Back half of a toy robot's head, which a child turns by hand. Sizes from the helmet's centre; the halves meet in the vertical plane through it.

- Front half: 2 mm walls with a 1 mm tongue round the rim. Two 2.6 × 10 screws from behind, 20 to each side and 10 down, clamp a 1.6 mm bracket between the halves.
- Torso neck, split in the same plane so that its halves close round the head's neck: bore 22.2; seat 27.9 down; underside of its ledge 31.7 down. A rubber ring, 22 × 1.5, is squeezed to 1.25 under the ledge. Two torso ribs, which start 12 behind the centre and have their inner faces 12.35 to each side, must stop the head at 30 degrees each way.
- Four 1 mm wires come up the neck.
- Speaker: 29 across, rim 2.4 thick, its face 20.2 behind the centre, facing back. It is glued in, and a tube on the bracket bears on its magnet.
- Crown ornament: 22 mm neck, trapped between the halves.
- Ear ornaments: square pegs, 12.8 over corners, one corner pointing back, 1.2 below the centre; trapped likewise.
- 100,000 a year, indoors.

Helmet, two ears, nape and half the neck all draw off in one direction, so this is a single ABS moulding with 2 mm walls, lacquered outside. A step round the rim takes the front half's tongue.

The neck is half a spool. Its collar rests on the torso's seat, and a flange of 15 mm radius lies 1.25 mm under the ledge. That distance sets the ring's squeeze, whatever the screws do. A 7 mm wide lug reaches out to 18.5 mm and meets the ribs. The neck's 17.6 mm bore passes the wires.

The speaker drops into a ring of 29.3 mm bore with a shelf behind its rim, and six slots in the skin let the sound out.

Half holes at crown and ears close round the ornaments, so they need no screws. Two tubes sink the screw heads and end 1.6 mm short of the joint, which leaves room for the bracket.

The part in CadQuery (millimetres):

```python
"""Head rear."""

from math import copysign, cos, hypot, pi, radians, sin, sqrt, tan
import cadquery as cq

STEP = 2.5
WALL = 2
THIN_WALL = 1.6
SHELL_DRAFT = 2
BOSS_DRAFT = 0.7
WINDOW_DRAFT = 4
LIP, LIP_PLAY = 1, 0.1
FAR = 45  # a level beyond every skin
SCREW_HOLE = 2.8
WELL = 8.4
WELL_BORE = 5.5
WELL_FLOOR = 1.8
RING_GAP = 1.25
HEAD_Z = 268.5
HELMET, HELMET_TOP = 28.5, 24.6
EAR, EAR_X, EAR_Z, EAR_FACE = 16.4, 24, -1.2, 36.6
JAW_START = (8, 0.66, 0.62)  # the rounded lower end: its length, and the width and height left at its tip
JAW = (  # z, low x, high x, height to the front, height to the rear, exponent of the section
    (-27, -29.5, 29.5, 28.5, 27, 2.4), (-15, -30.3, 30.3, 30, 28, 2.4), (-4, -29.9, 29.9, 30.4, 28, 2.4), (4, -29, 29, 30.2, 27, 2.45), (12, -27.4, 27.4, 29.5, 25, 2.5))
NAPE_Z = -12.5
HEAD_SCREWS = ((-20, -10), (20, -10))  # x, z
DOME_NECK = 11
ANTENNA_PEG = 6.4
SPEAKER = 29
SPEAKER_Y = 20.2
SOUND_SLOTS, SOUND_RING = 6, 7
NECK = 11
NECK_BORE = 8.8
NECK_FLANGE = 15
NECK_COLLAR = 17.5
NECK_LUG = 18.5
NECK_LUG_WIDE = 7
TORSO_TOP = 240.6
NECK_LEDGE = 236.8
NECK_THICK = 2.1
NECK_FLANGE_Z = NECK_LEDGE - RING_GAP
NECK_PLAY, NECK_CONE = 0.1, 1.5  # collar and seat meet at the bore's edge and each slopes away outward by this angle, for draft


def slant(angle):
    return tan(radians(angle))


def row_at(rows, s):
    """The row at s, on curves that pass through the given rows and never overshoot them."""
    def rate(i):
        i = min(max(i, 0), len(rows) - 2)
        return [(b - a) / (rows[i + 1][0] - rows[i][0]) for a, b in zip(rows[i], rows[i + 1])]

    def slope(i):
        return [2 * p * q / (p + q) if p * q > 0 else 0 for p, q in zip(rate(i - 1), rate(i))]

    k = min(max(sum(r[0] <= s for r in rows) - 1, 0), len(rows) - 2)
    h = rows[k + 1][0] - rows[k][0]
    t = (s - rows[k][0]) / h
    return [(1 + 2 * t) * (1 - t) ** 2 * a + t * (1 - t) ** 2 * h * p + t * t * (3 - 2 * t) * b + t * t * (t - 1) * h * q
            for a, b, p, q in zip(rows[k], rows[k + 1], slope(k), slope(k + 1))]


def evenly(points, count, apart):
    """Points at count even steps along a chain of points."""
    run, picked = [0], []
    for a, b in zip(points, points[1:]):
        run.append(run[-1] + apart(a, b))
    for i in range(count + 1):
        s = run[-1] * i / count
        k = min(sum(r <= s for r in run) - 1, len(points) - 2)
        picked.append([a + (b - a) * (s - run[k]) / (run[k + 1] - run[k]) for a, b in zip(points[k], points[k + 1])])
    return picked


def stations(inset=0):
    """The jaw's rows at even steps over its surface, with its lower end rounded, all lying inset under its skin."""
    def apart(a, b):
        return hypot(b[0] - a[0], max(abs(v - u) for u, v in zip(a[1:5], b[1:5])))

    first, last = JAW[0][0], JAW[-1][0]
    length, narrow, shallow = JAW_START
    fine = []
    for i in range(401):
        s, low, high, *heights, n = row_at(JAW, first + (last - first) * (1 - cos(i * pi / 400)) / 2)
        if s - first < length:
            fall = 1 - sqrt(max(1 - (1 - (s - first) / length) ** 2, 0))
            pinch = (high - low) / 2 * fall * (1 - narrow)
            low, high, heights = low + pinch, high - pinch, [h * (1 - fall * (1 - shallow)) for h in heights]
        fine.append((s, low, high, *heights, n))
    if inset:
        skin, fine = fine, []
        first, last = first + inset, last + 1
        for i in range(201):
            s = first + (last - first) * (1 - cos(i * pi / 200)) / 2
            near = [(r, sqrt(max(inset ** 2 - (r[0] - s) ** 2, 0))) for r in skin if abs(r[0] - s) <= inset + 1e-6]
            if not skin[0][0] + inset - 1e-6 <= s <= skin[-1][0] - inset + 1e-6:
                near.append((skin[0 if s < (first + last) / 2 else -1], inset))
            fine.append((s, max(r[1] + d for r, d in near), *(min(r[k] - d for r, d in near) for k in (2, 3, 4)),
                         min(near, key=lambda e: abs(e[0][0] - s))[0][5]))
        fine = [r for r in fine if r[2] - r[1] > 1.5 and min(r[3:5]) > 0.6]
    rows = evenly(fine, max(round(sum(map(apart, fine, fine[1:])) / STEP), 10), apart)
    for _ in range(2):  # cut the corners between rows
        rows = [rows[0], *([u + (v - u) * t for u, v in zip(a, b)] for a, b in zip(rows, rows[1:]) for t in (0.25, 0.75)), rows[-1]]
    return evenly(rows, len(rows) * 3 // 4, apart)


def arch(row, tilt):
    """Points along one section of the jaw's rear half. Its sides lean in and its plane tilts toward the middle, for draft."""
    s, low, high, _, height, n = row
    middle, half = (low + high) / 2, (high - low) / 2
    lean = min(slant(SHELL_DRAFT) * height, 0.6 * half)
    turns = [k * pi / 200 for k in range(201)]
    rise = [sin(t) ** (2 / n) if 0 < k < 200 else 0 for k, t in enumerate(turns)]
    fine = [(middle + (half - lean * r) * copysign(abs(cos(t)) ** (2 / n), cos(t)), height * r) for t, r in zip(turns, rise)]
    return [cq.Vector(across, up, s - tilt * up)
            for across, up in evenly(fine, 40, lambda a, b: hypot((a[0] - b[0]) / half, (a[1] - b[1]) / height))]


def hull(inset=0):
    """The solid rear half of the jaw, skinned through its stations."""
    first, last = JAW[0][0], JAW[-1][0]
    arches = [arch(row, slant(SHELL_DRAFT) * (2 * row[0] - first - last) / (last - first)) for row in stations(inset)]
    skin = cq.Face.makeSplineApprox(arches, tol=0.02, minDeg=3, maxDeg=3)
    edges = sorted(skin.Edges(), key=lambda e: abs(e.Center().y))
    rails, ends = edges[:2], edges[2:]
    chords = [cq.Edge.makeLine(e.startPoint(), e.endPoint()) for e in ends]
    loops = [[*rails, *chords], *([e, c] for e, c in zip(ends, chords))]
    caps = [cq.Face.makeFromWires(cq.Wire.assembleEdges(loop)) for loop in loops]
    return cq.Solid.makeSolid(cq.Shell.makeShell([skin, *caps]))


def half_ball(radius, centre, low, high):
    """The rear half of a ball on the z axis, cut off at low and high; the cut at high is a flat cone, for draft."""
    points = [(sqrt(radius ** 2 - (h - centre) ** 2), h) for h in (low, (low + high) / 2, high)]
    return (
        cq.Workplane("XZ")
        .moveTo(*points[0])
        .threePointArc(points[1], points[2])
        .lineTo(0, high + points[2][0] * slant(2))
        .lineTo(0, low)
        .close()
        .revolve(180, (0, 0, 0), (0, 1, 0))
    )


def widening(x, z, d, start, end, draft=BOSS_DRAFT):
    """A round boss or hole, d across at y = start and widening by draft toward y = end."""
    long = end - start
    return cq.Solid.makeCone(d / 2, d / 2 + long * slant(draft), long, cq.Vector(x, start, z), cq.Vector(0, 1, 0))


def head_bodies(inset=0):
    """Helmet, ears, and the nape."""
    body = half_ball(HELMET - inset, 0, -21, HELMET_TOP - inset)
    ear = half_ball(EAR - inset, EAR_X, 19.5, EAR_FACE - inset)
    for s in (-1, 1):
        body = body.union(ear.rotate((0, 0, 0), (0, 1, 0), s * 90).translate((0, 0, EAR_Z)))
    below = cq.Workplane("ZX", origin=(0, -1, NAPE_Z - inset - 15)).rect(30, 80).extrude(FAR + 1, taper=SHELL_DRAFT)
    return body.union(cq.Workplane(obj=hull(inset)).intersect(below))


def neck():
    """Collar, journal and flange; their faces are flat cones, for draft."""
    root = TORSO_TOP - NECK_PLAY * slant(NECK_CONE)
    rim = TORSO_TOP + (NECK_COLLAR - NECK - NECK_PLAY) * slant(NECK_CONE)
    flange, top = NECK_FLANGE_Z, TORSO_TOP + 2.35
    return (
        cq.Workplane("XZ")
        .polyline([(0, flange - NECK_THICK - 0.4), (NECK_FLANGE, flange - NECK_THICK), (NECK_FLANGE, flange - 0.06), (NECK, flange + 0.06),
                   (NECK, root), (NECK_COLLAR, rim), (NECK_COLLAR, top), (0, top)])
        .close()
        .revolve(180, (0, 0, 0), (0, 1, 0))
        .edges(cq.selectors.RadiusNthSelector(-1))
        .edges("<Z")
        .fillet(0.6)
        .translate((0, 0, -HEAD_Z))
    )


def make_room():
    """The hollow inside the shell, with the step round the rim that takes the other half's lip."""
    room = head_bodies(WALL)
    for face in head_bodies(WALL / 2 - LIP_PLAY / 2).faces("<Y").vals():
        room = room.union(cq.Workplane(obj=cq.Solid.extrudeLinear(face, cq.Vector(0, LIP + LIP_PLAY, 0))))
    # Tubes that sink the screws' heads down to the posts
    for x, z in HEAD_SCREWS:
        room = room.cut(cq.Workplane(obj=widening(x, z, WELL, THIN_WALL, FAR)))
    # Speaker seat
    seat, r = SPEAKER_Y, SPEAKER / 2
    speaker_seat = (
        cq.Workplane("XY")
        .polyline([(r + 0.35, seat - 2.6), (r + 1.5, seat - 2.6), (r + 1.8, 30), (r - 1.4, 30), (r - 1.2, seat), (r + 0.15, seat)])
        .close()
        .revolve(360, (0, 0, 0), (0, 1, 0))
    )
    return room.cut(speaker_seat)


def make_head_rear():
    stop_lug = (
        cq.Workplane("ZX", origin=(0, NECK_FLANGE - 2, NECK_FLANGE_Z - HEAD_Z - 0.85))
        .rect(1.3, NECK_LUG_WIDE)
        .extrude(NECK_LUG - NECK_FLANGE + 2, taper=BOSS_DRAFT)
    )
    part = head_bodies().union(neck()).union(stop_lug).cut(make_room())

    sound_slots = (
        cq.Workplane("XZ", origin=(0, 30, 0))
        .polarArray(SOUND_RING, 30, 360, SOUND_SLOTS)
        .slot2D(7.4, 2.4)
        .extrude(8, taper=WINDOW_DRAFT / 2)
    )
    part = part.cut(sound_slots)

    # For the dome's neck, the antennas' square pegs and the wires
    part = part.cut(cq.Workplane("XY", origin=(0, 0, 20)).circle(DOME_NECK + 0.1).extrude(10))
    part = part.cut(cq.Workplane("XY", origin=(0, 0, -40)).circle(NECK_BORE).extrude(20))
    r = ANTENNA_PEG + 0.15
    notch = (
        cq.Workplane("YZ", origin=(33, 0, EAR_Z))
        .polyline([(r, 0), (0, r), (-2 * LIP, r), (-2 * LIP, -r), (0, -r)])
        .close()
        .extrude(7)
    )
    part = part.cut(notch).cut(notch.mirror("YZ"))

    # In each well: the hole through the floor and the bore for the head
    for x, z in HEAD_SCREWS:
        floor = THIN_WALL + WELL_FLOOR
        hole = cq.Solid.makeCylinder(SCREW_HOLE / 2, WELL_FLOOR, cq.Vector(x, THIN_WALL, z), cq.Vector(0, 1, 0))
        part = part.cut(cq.Workplane(obj=widening(x, z, WELL_BORE, floor, floor + FAR))).cut(cq.Workplane(obj=hole))
    return part


result = make_head_rear()
```
